The hull is the lower body of a 250 g folding quadcopter. Millimetres: x from the centre plane, y toward the tail, z up from the front feet.

- Four arms fold about vertical axes at x ±31, y −47.5 and x ±33, y 26. Their eyes are 9.7 high, bored 7.2, with undersides at z 53.5 and 23.5. A hard landing loads a hinge with 0.57 N·m.
- The top shell meets it at a seam stepping from z 58.3 down to 30. Eight 4 mm screw bosses come down from it: one on each hinge axis, the others at x ±29, y −79.5 and x ±24, y 47.5.
- A battery 36 wide slides in from the tail, underside at z 20.7. Its latch barbs, 1.3 deep, must catch at y 52.
- A camera unit, 34.8 wide behind y −84 and 46.4 across the caps ahead of it, hangs from z 37.8 by screws at x ±14.4, y −58.6 and −41.4.
- A deck stands at z 26 on x ±16, y −31.3 and x ±22.6, y 13.
- A lamp board, 61 x 5.8 and 0.6 thick, stands across the nose with its rear face at y −86.7 and its middle at z 62.9. Its lower edge is notched at x ±18.
- Three lenses are glued in from below: one of 3.9 mm under the nose at x 0, y −101.6, and two of 5.5 mm in the belly at x ±8.2, y 21.
- Cooling air enters from below.
- 60,000 a year.

One piece has to place four hinges, the battery and the camera, so I mould it in ABS with 1 mm walls and 1 to 3 degrees of draft on its sides.

The hinges are 7 mm posts, moulded on. Each is hollow from below, so its screw head sits 2.4 mm under the joint and an 8 mm screw reaches the top shell's boss. At the arm the post is 7 outside and 3.56 inside: 570 N·mm / 31 mm³ = 18 MPa, under half of what ABS yields at. The rear posts stand on 9.2 mm sleeves from the floor.

Eight bosses would jam if the two mouldings shrink differently. The front posts therefore locate them with 0.2 mm of play, the rear posts have 0.3 and the end sockets 0.5.

Rails at x ±14 carry the battery 0.1 mm below its floor. Behind y 52.2 the floor is solid up to the same height on both sides of a 14.4 mm thumb notch, and these edges catch the latch. Three vents of 22.4 x 4.2 let air in, and a window in the camera bay's roof passes the leads.

The model, in build123d:

```python
"""Hull."""

from collections import namedtuple
from functools import cache
from math import radians, tan
from build123d import *

WALL = 1
DRAFT = 1
PLAY = 0.1
PILOT, SHANK_HOLE, WELL, BOSS, WELL_BOSS = 1.4, 2, 3.6, 4, 5.8  # for 1.7 thread-forming screws
RIB, CORNER_R = 1, 0.5  # where two walls meet, the inside corner is rounded with half a wall
SHUT_OFF = 3.5  # the lean of a notch's edges where the two halves of a mould shut on each other beside them
BELLY = 18
HIP_SEAM = 30
SHOULDER_FLOOR = 52
SEAM = 58.3
NOSE_Y, TAIL_Y, TAIL_RAKE = -105.5, 58.5, 18
SEAM_LINE = [(-107, 64.9), (-100, SEAM), (-24.5, SEAM), (2, HIP_SEAM)]  # (y, z)
NOSE_CORNER, CHEEK_CORNER, SHOULDER_CORNER = (21.5, NOSE_Y), (35.2, -88.5), (38.8, -35)
WAIST = 26.4
HIPS = [(22, -0.5, 0), (43, 16, 4), (43, 31.5, 6), (38.5, 42.5, 8), (20.5, TAIL_Y, 2.5)]
HIP_FLOOR = (21.5, 0.15)
SHOULDERS = [(21.2, -105.1, 6), (35.1, -88.4, 6), (*SHOULDER_CORNER, 4), (23, -23.6, 0)]
CHIN = (-100.6, 57.2, 18.4)  # y, z and slope of the underside of the nose
TUB = [(23.4, -72.5, 4), (26.9, 3, 0), (26.9, 14, 0)]
TUB_RISE, TUB_EDGE_R = (-29, 16), 3  # y where the belly starts to rise toward the nose, and its slope
BAY_HALF, BAY_REAR, BAY_ROOF = 17.9, -35, 37.8
EYE_AT = (28.6, -94.6, 62.9)
EYE_SEAT_D = 4.4
LENS_STEM = 2.4
CHIN_LENS = (0, -101.6, 59.6)
BELLY_LENS_D, BELLY_SEAT_D, BELLY_LENS_AT, LENS_PANEL, PANEL_DEEP = 4.6, 5.8, (8.2, 21), (26, 10), 0.3
VENT, VENT_FRAME, VENT_Y, VENT_PITCH = (22.4, 4.2), (31, 6.4), -8.5, 14.5
SKID_X, SKID_Y, SKID_HIGH = 18.2, (33, 50), 2
NOTCH_WIDE, NOTCH_Y, DISH_WIDE, DISH_DEEP = 14.4, 40, 3.5, 0.4
NOSE_SCREW, TAIL_SCREW = (29, -79.5, 56.6), (24, 47.5, 29)  # x, y and height of the seat under the head
NOSE_BOARD = (61, 5.8, 0.6)
NOSE_BOARD_Y = -86.7
NOSE_FORK_X = 18
RAIL_X = 14
SOCKET_PLAY = {"nose": 0.5, "front": 0.2, "rear": 0.3, "tail": 0.5}  # of the top shell's bosses in the hull: the front posts locate it, and the other sockets are wider
Arm = namedtuple("Arm", "hinge base heading fold length offset slope root outer inner ramp step window screw leg webs inlet")
FRONT = Arm(hinge=(31, -47.5), base=45, heading=-20.6, fold=107, length=95.9, offset=3.7, slope=0.07, root=8.5,
            outer=[(0, 3.6), (15.5, 9.2)], inner=[(0, -1.8), (24, -1.8)], ramp=(9.5, 19.5), step=(14, 21.5), window=50, screw=32, leg=45, webs=(40, 90, 145), inlet=0)
REAR = Arm(hinge=(33, 26), base=20.3, heading=29.6, fold=119, length=102.5, offset=5.9, slope=0, root=3.2,
           outer=[(0, 5.6), (20, 11.4)], inner=[(0, -1.4), (19.5, 2.4), (27, 0.4)], ramp=(17, 17.5), step=(17.5, 27.5), window=53, screw=33.5, leg=0, webs=(54, 100, 145), inlet=14)
ROOT_HIGH = 9.7
EYE_R = 6.9
SLEEVE_D = 9.2
POST_D, POST_ROOT, POST_OVER, POST_FLOOR, SLOT_PLAY = 7, 0.4, 5.3, 2.4, 0.3  # the post stands POST_OVER above the eye
MOUNT_SCREWS = [(14.4, -58.6), (14.4, -41.4)]
BAY_VENT = (22, 30)
BAY_VENT_Y = -54.8
PACK_HALF = 18
PACK_Z = (20.7, 41.7)
PACK_FRONT = -22
PACK_PLAY = 0.3
BARB_Y = 52
BARB_PLAY = 0.2
DECK_FOOT = 26
DECK_SCREWS = [(16, -31.3), (22.6, 13)]


def slope(angle):
    return tan(radians(angle))


def pair(*spots):
    """Each spot on the right, then on the left."""
    return [(side * x, *rest) for x, *rest in spots for side in (1, -1)]


def plan(corners, symmetric=True):
    """A flat outline through (x, y, radius) corners, anticlockwise."""
    corners = corners + [(-x, y, r) for x, y, r in corners[::-1] if symmetric]
    with BuildSketch() as outline:
        Polygon(*[c[:2] for c in corners], align=None)
        for x, y, radius in corners:
            if radius:
                fillet(outline.vertices().sort_by_distance((x, y, 0))[0], radius)
    return outline.face()


def oblong(wide, long, radius=0, at=(0, 0)):
    with BuildSketch() as outline:
        with Locations(at):
            if 2 * radius >= min(wide, long):
                SlotOverall(max(wide, long), min(wide, long), rotation=90 * (long > wide))
            elif radius:
                RectangleRounded(wide, long, radius)
            else:
                Rectangle(wide, long)
    return outline.face()


def shrunk(face, by):
    return Face(face.outer_wire().offset_2d(-by, kind=Kind.INTERSECTION)) if by else face


def slab(face, z0, z1, lean=DRAFT):
    """The outline at z0, drawn up or down to z1 and narrowing by lean degrees a side."""
    with BuildPart() as prism:
        extrude(face.moved(Location((0, 0, z0))), z1 - z0, dir=(0, 0, 1))
        if lean:
            draft(prism.faces().filter_by(lambda f: abs(f.normal_at().Z) < 0.5), Plane((0, 0, z0), z_dir=(0, 0, z1 - z0)), lean)
    return prism.part


def block(x, y, z):
    """A box between two values of each of x, y and z."""
    return Solid.make_box(*(abs(b - a) for a, b in (x, y, z)), Plane((min(x), min(y), min(z))))


def pad(x, y, z0, z1, lean=0.6):
    """A rib or window between two values of x and y at z0, narrowing toward z1."""
    return slab(oblong(abs(x[1] - x[0]), abs(y[1] - y[0]), at=(sum(x) / 2, sum(y) / 2)), z0, z1, lean)


def post(x, y, d, z0, z1, lean=0.6):
    """A boss or cored hole, d across at z0 and narrowing toward z1; a negative lean widens it."""
    axis, high = Plane((x, y, z0), x_dir=(1, 0, 0), z_dir=(0, 0, z1 - z0)), abs(z1 - z0)
    return Solid.make_cone(d / 2, d / 2 - high * slope(lean), high, axis) if lean else Solid.make_cylinder(d / 2, high, axis)


def across(profile, x0, x1):
    """A (y, z) profile drawn along x."""
    return Solid.extrude(Face(Wire.make_polygon([(x0, y, z) for y, z in profile])), (x1 - x0, 0, 0))


def turned(profile):
    """An (r, z) profile revolved about z."""
    with BuildPart() as round_part:
        with BuildSketch(Plane.XZ):
            Polygon(*profile, align=None)
        revolve(axis=Axis.Z)
    return round_part.part


def facing(point, normal, inset=0):
    """A cutting plane whose normal points into the material that stays."""
    return Plane(Vector(point) + Vector(normal).normalized() * inset, z_dir=normal)


def corners(part, way):
    """The edges at which two faces of a part meet at over 40 degrees: its outside (1) or inside (-1) corners."""
    sides = {}
    for face in part.faces():
        for edge in face.edges():
            sides.setdefault(edge, []).append(face.normal_at(edge @ 0.5))
    return ShapeList(e for e, (a, *b) in sides.items() if b and a.get_angle(b[0]) > 40 and way * a.cross(b[0]).dot(e % 0.5) > 0)


def level(z):
    """Picks the edges that lie at this height."""
    return lambda edge: all(abs((edge @ t).Z - z) < 0.01 for t in (0, 0.5, 1))


def lying_on(shape):
    """Picks the edges that lie on this shape."""
    return lambda edge: all(shape.distance_to(edge @ t) < 0.01 for t in (0, 0.5, 1))


def mirrored(shape, plane=Plane.YZ):
    with BuildPart() as other_hand:
        add(shape)
        mirror(about=plane, mode=Mode.REPLACE)
    return other_hand.part


def both(shape):
    return [shape, mirrored(shape)]


def tail_plane(way, inset, aft=0):
    """The raked tail, above (1) or below (-1) the seam."""
    return facing((0, TAIL_Y + aft, HIP_SEAM), (0, -1, -way * slope(TAIL_RAKE)), inset)


def over_seam():
    return across([*SEAM_LINE, (70, HIP_SEAM), (70, 90), (SEAM_LINE[0][0], 90)], -60, 60)


@cache
def hull_skin(inset):
    with BuildPart() as shoulders:
        add(slab(shrunk(plan(SHOULDERS), inset - 7 * slope(DRAFT)), SEAM + 7, SHOULDER_FLOOR + inset))
        y, z, angle = CHIN
        split(bisect_by=facing((0, y, z), (0, slope(angle), 1), inset))
        split(bisect_by=facing((0, y, z), (0, 0.95, 1), inset))
        sweep_back = (CHEEK_CORNER[1] - NOSE_CORNER[1]) / (CHEEK_CORNER[0] - NOSE_CORNER[0])
        for side in (1, -1):
            split(bisect_by=facing((side * CHEEK_CORNER[0], CHEEK_CORNER[1], z - 0.1), (-side * sweep_back * slope(angle), slope(angle), 1), inset))
        if inset == WALL:
            fillet(corners(shoulders.part, 1).filter_by(lambda e: e.center().Z < SEAM and abs(e.center().X) > WAIST), CORNER_R)
    with BuildPart() as tub:
        add(slab(shrunk(plan(TUB), inset), SEAM, BELLY + inset))
        split(bisect_by=facing((0, TUB_RISE[0], BELLY), (0, slope(TUB_RISE[1]), 1), inset))
        keel = tub.edges().filter_by(lambda e: abs(e.center().X) < 1 and abs(e.center().Y - TUB_RISE[0]) < 1)
        fillet(keel, 12 - inset)
        fillet(tub.edges().filter_by(lambda e: max(v.Z for v in e.vertices()) < 35 and abs(e.center().X) > 1), TUB_EDGE_R - inset)
    with BuildPart() as hips:
        add(slab(shrunk(plan(HIPS), inset), HIP_SEAM, BELLY + inset, 3))
        for side in (1, -1):
            split(bisect_by=facing((side * HIP_FLOOR[0], 0, BELLY), (-side * HIP_FLOOR[1], 0, 1), inset))
        split(bisect_by=tail_plane(-1, inset))
        if inset == WALL:
            fillet(corners(hips.part, 1).filter_by(lambda e: abs(e.center().X) > HIP_FLOOR[0] + 1).filter_by(level(HIP_SEAM), reverse=True), CORNER_R)
    with BuildPart() as skin:
        add([shoulders.part, tub.part, hips.part])
        bay = slab(oblong(2 * (BAY_HALF + inset + 0.3), 50, at=(0, BAY_REAR + inset - 25)), BELLY - 1, BAY_ROOF + inset)
        add(bay, mode=Mode.SUBTRACT)
        if inset == WALL:
            fillet(corners(skin.part, 1).filter_by(lying_on(bay)), CORNER_R)
        if not inset:
            fillet(corners(skin.part, -1).filter_by(lambda e: e.center().Y < SEAM_LINE[2][0]), CORNER_R)
    return skin.part


def arm_place(arm, side):
    return Location((side * arm.hinge[0], arm.hinge[1], arm.base), (0, 0, arm.heading if side > 0 else 180 - arm.heading))


def drawn_side(arm):
    """The side of the aircraft that takes the arm as drawn; the other takes its mirror image."""
    return -1 if arm is FRONT else 1


def eye_top(arm):
    return arm.base + arm.root + ROOT_HIGH


def arm_slots(arm, upper):
    """The room that an arm's neck sweeps in one shell. The top shell's two ends are the arm's stops; the hull's stand clear of it."""
    spin = lambda p, angle: Vector(*p).rotate(Axis.Z, angle)
    (a, b), (c, d) = [Vector(*p) for p in arm.outer[:2]], [spin(p, -arm.fold) for p in arm.inner[:2]]
    fan = [c, c + (d - c).normalized() * 24, spin((28, 0), -arm.fold * 0.7), spin((28, 0), -arm.fold * 0.2), a + (b - a).normalized() * 24, a]
    outline = plan([(p.X, p.Y, 0) for p in fan], symmetric=False)
    low, high = arm.root - SLOT_PLAY, arm.root + ROOT_HIGH + SLOT_PLAY
    with BuildPart() as slot:
        if upper:
            add([slab(shrunk(outline, -0.02), 0, high), post(0, 0, 2 * EYE_R + 0.5, 0, high, DRAFT)])
        else:
            add([slab(shrunk(outline, -0.07 - (high - low) * slope(SHUT_OFF)), high, low, SHUT_OFF), post(0, 0, 2 * EYE_R + 0.4, low, high, -DRAFT)])
    return both(slot.part.moved(arm_place(arm, drawn_side(arm))))


def battery_mouth(upper):
    half, (low, high) = PACK_HALF + PACK_PLAY, PACK_Z
    return pad((-half, half), (46, 64), HIP_SEAM - (0.1 if upper else -0.1), high + PACK_PLAY if upper else low - PLAY, DRAFT)


def shell_screws():
    """x, y, the seat under the head, and where hull and top shell meet."""
    hinges = [(*arm.hinge, eye_top(arm) + SLOT_PLAY - POST_FLOOR, eye_top(arm) + SLOT_PLAY) for arm in (FRONT, REAR)]
    return pair((*NOSE_SCREW, NOSE_SCREW[2] + WALL), *hinges, (*TAIL_SCREW, TAIL_SCREW[2] + WALL))


def hull_wells():
    """What the outer half of the mould sinks into the hull: screw wells and the seat of the chin lens."""
    wells = [post(x, y, WELL - 0.2, seat, seat - 14, -0.6) for x, y, seat, joint in shell_screws()]
    return [*wells, post(*CHIN_LENS[:2], EYE_SEAT_D, CHIN_LENS[2], 54, -0.6)]


def vent_rows():
    return [(0, VENT_Y + k * VENT_PITCH) for k in (-1, 0, 1)]


def bay_vent(z):
    """Lets the camera unit's plugs, and the video board's warm air, up into the hull."""
    return slab(oblong(*BAY_VENT, 3, (0, BAY_VENT_Y)), z, z + WALL, 0)


def nose_fork():
    """The nose board's notch rides in this rib's slot."""
    x, slot, top = (NOSE_FORK_X - 0.7, NOSE_FORK_X + 0.7), (NOSE_BOARD_Y - NOSE_BOARD[2] - PLAY, NOSE_BOARD_Y + PLAY), EYE_AT[2]
    with BuildPart() as fork:
        add(pad(x, (slot[0] - 1.3, slot[1] + 1.3), top, SHOULDER_FLOOR, -0.5))
        add(hull_skin(WALL / 2), mode=Mode.INTERSECT)
        add(pad((0, 30), slot, top - NOSE_BOARD[1] / 2 + 0.7, top, -0.5), mode=Mode.SUBTRACT)
    return fork.part


def notch_outline(wider):
    return oblong(NOTCH_WIDE + 2 * wider, 40 + 2 * wider, NOTCH_WIDE + wider, (0, NOTCH_Y + 20))


def thumb_notch():
    """The notch for the latch's pad, with a shallow dish round it."""
    with BuildPart() as notch:
        loft([notch_outline(DISH_WIDE).moved(Location((0, 0, BELLY))), notch_outline(-0.5).moved(Location((0, 0, BELLY + DISH_DEEP)))], ruled=True)
        add(slab(notch_outline(0), BELLY - 1, PACK_Z[0], 0))
    return notch.part


def lens_panel(wider, z0, z1):
    return slab(oblong(LENS_PANEL[0] + 2 * wider, LENS_PANEL[1] + 2 * wider, LENS_PANEL[1], (0, BELLY_LENS_AT[1])), z0, z1, 0)


def hinge_post(arm):
    """The top shell's boss reaches down into its head, so that both shells carry it."""
    seat, joint, top, r = arm.base + arm.root, eye_top(arm) + SLOT_PLAY, eye_top(arm) + POST_OVER, POST_D / 2
    side = lambda z: r - (z - seat) * slope(0.5)
    bore = lambda z: (BOSS + SOCKET_PLAY["front" if arm is FRONT else "rear"]) / 2 + (z - joint) * slope(0.6)
    return turned([(0, seat), (r + POST_ROOT, seat), (r, seat + POST_ROOT), (side(top), top - 0.3), (side(top) - 0.3, top), (bore(top) + 0.3, top), (bore(top), top - 0.3), (bore(joint), joint), (0, joint)])


@cache
def make_hull():
    floor, rail = BELLY + WALL, PACK_Z[0] - PLAY
    with BuildPart() as inside:
        for x, y, seat, joint in shell_screws()[:2] + shell_screws()[-2:]:
            add(post(x, y, WELL_BOSS + 0.4, joint + 0.6, joint - 12, -0.6))
        for x, y in pair(*DECK_SCREWS):
            add(post(x, y, BOSS, DECK_FOOT, BELLY, -0.6))
        add([post(x, y, SLEEVE_D, REAR.base + REAR.root, BELLY, -0.6) for x, y in pair(REAR.hinge)])
        add([post(x, y, 2 * (EYE_R + PLAY), FRONT.base + FRONT.root - SLOT_PLAY / 2, SHOULDER_FLOOR, 0) for x, y in pair(FRONT.hinge)])  # a thicker floor under the front posts
        for x in (RAIL_X, -RAIL_X):
            add(block((x - RIB / 2, x + RIB / 2), (PACK_FRONT - 4, TAIL_Y), (BELLY, rail)))
        add(block((-RAIL_X, RAIL_X), (BARB_Y + BARB_PLAY, TAIL_Y), (BELLY, rail)))
        add([slab(oblong(VENT_FRAME[0] + 2, VENT_FRAME[1] + 2, 2, at), BELLY, floor + 0.6, 0) for at in vent_rows()])
        add([post(x, y, BELLY_LENS_D + 3.4, BELLY, floor + 0.8, 0) for x, y in pair(BELLY_LENS_AT)])
        add([lens_panel(WALL, BELLY, floor + PANEL_DEEP), slab(notch_outline(DISH_WIDE), BELLY, floor + 0.25, 0)])
        add(post(*CHIN_LENS[:2], EYE_SEAT_D + 2 * WALL, CHIN_LENS[2] + 1.8, 54, -0.6))
        add(hull_skin(WALL / 2), mode=Mode.INTERSECT)
    with BuildPart() as hull:
        add(hull_skin(0))
        add(hull_skin(WALL), mode=Mode.SUBTRACT)
        add(over_seam(), mode=Mode.SUBTRACT)
        add([*arm_slots(FRONT, False), *arm_slots(REAR, False), battery_mouth(False)], mode=Mode.SUBTRACT)
        add(inside.part)
        add([post(x, y, SLEEVE_D, FRONT.base + FRONT.root, SHOULDER_FLOOR + WALL / 2, 0) for x, y in pair(FRONT.hinge)])
        for arm in (FRONT, REAR):
            with Locations(*pair((*arm.hinge, 0))):
                add(hinge_post(arm))
        add(both(nose_fork()))
        for x in (SKID_X, -SKID_X):
            add(across([(SKID_Y[0], BELLY + 0.3), (SKID_Y[0] + 5, BELLY - SKID_HIGH), (SKID_Y[1] - 2, BELLY - SKID_HIGH), (SKID_Y[1], BELLY + 0.3)], x - 0.8, x + 0.8))
        add([*hull_wells(), thumb_notch(), lens_panel(0, BELLY, BELLY + PANEL_DEEP)], mode=Mode.SUBTRACT)
        for x, y, seat, joint in shell_screws():
            add(post(x, y, SHANK_HOLE, seat, joint, 0), mode=Mode.SUBTRACT)
        for end, screws in (("nose", shell_screws()[:2]), ("tail", shell_screws()[-2:])):
            add([post(x, y, BOSS + SOCKET_PLAY[end], joint, joint + 1, 0) for x, y, seat, joint in screws], mode=Mode.SUBTRACT)
        add([post(x, y, PILOT, DECK_FOOT, DECK_FOOT - 5) for x, y in pair(*DECK_SCREWS)], mode=Mode.SUBTRACT)
        for at in vent_rows():
            add([slab(oblong(*VENT_FRAME, 1.5, at), BELLY, BELLY + 0.6, 30), slab(oblong(*VENT, 0.5, at), BELLY, rail, 0)], mode=Mode.SUBTRACT)
        for x, y in pair(BELLY_LENS_AT):
            add([post(x, y, BELLY_SEAT_D, BELLY, BELLY + 0.8, 0), post(x, y, BELLY_LENS_D - 1, BELLY, rail, 0)], mode=Mode.SUBTRACT)
        add(post(*CHIN_LENS[:2], LENS_STEM, CHIN_LENS[2], CHIN_LENS[2] + 2, 0), mode=Mode.SUBTRACT)
        add([post(x, y, SHANK_HOLE, BAY_ROOF, BAY_ROOF + WALL, 0) for x, y in pair(*MOUNT_SCREWS)], mode=Mode.SUBTRACT)
        add(bay_vent(BAY_ROOF), mode=Mode.SUBTRACT)
    return hull.part


result = make_hull()
```
